Thirty a year of a small stop for a vertical slide that travels 280 mm. The stop rides with the slide along a fixed, upright M12 rod, and meets a rubber buffer on the rod at each end of travel.

Datum is the rod's axis. The slide's back plate has its face 14 mm in front of it. A side leg of the slide, at right angles to the back, has its face 30 mm to one side and reaches 28 mm out from the back plate. Both are weldable steel, and they are welded together down the corner between them. The buffers and their washers are 24 mm across.

Normally the slide is balanced and touches gently. If a pressure regulator fails, the full 15.1 kN of the lift cylinder may arrive. A spanner must still reach the nuts on the rod.

Two faces meet beside the rod, so I use the corner: a flat tab welded to the back along 34 mm and to the leg along 18 mm. It needs no bracket, and the nuts stay open on the other two sides.

It is laser-cut from 12 mm S355. If the back edge alone took the fault load, bending there would be 15,080 x 14 / 816 mm³ = 259 MPa, still below yield, and the leg's weld shares it.

The tab's inner corner is cut off by 10 mm each way. A square corner would land on the weld between leg and back, and the tab couldn't seat on both faces.

The 13.5 mm hole lets the rod pass without rubbing. The tab reaches 14 mm beyond the axis on its free sides, so the 24 mm buffer lands fully on steel. The one free corner is rounded to 6 mm. It is zinc plated together with the slide, after welding, because welding over zinc gives harmful fume.

The part in FreeCAD (millimetres):

```python
"""Limit tab. Stands in the corner between the slide's back and its leg, where a spanner reaches the nuts."""

import FreeCAD as App
import Part
from FreeCAD import Vector

CLEAR = {4: 4.5, 5: 5.5, 6: 6.6, 8: 9, 10: 11, 12: 13.5, 16: 17.5, 20: 22}  # ISO 273, medium
PLATE_T = 12
GUIDE_X = -102
RAIL_Y = 66
SLIDE_T = 10
CARRIAGE_H = 30
SLIDE_GAP = 48
SLIDE_X = GUIDE_X - CARRIAGE_H - SLIDE_T  # rear face of the slide's back
LIMIT_AT = (-156, -RAIL_Y)
SNIPE = 10  # off the inner corner, to clear the weld between leg and back

half, leg = SLIDE_X - LIMIT_AT[0], -LIMIT_AT[1] - SLIDE_GAP / 2 - PLATE_T
corners = [(-half, -half), (half, -half), (half, leg - SNIPE), (half - SNIPE, leg), (-half, leg)]
outline = Part.makePolygon([Vector(x, y, 0) for x, y in corners + corners[:1]])
tab = Part.Face(outline).extrude(Vector(0, 0, PLATE_T))

corner = Vector(-half, -half, PLATE_T / 2)
tab = tab.makeFillet(6, [e for e in tab.Edges if e.CenterOfMass.distanceToPoint(corner) < 0.001])
tab = tab.cut(Part.makeCylinder(CLEAR[12] / 2, PLATE_T))

result = tab
Part.show(result)
```
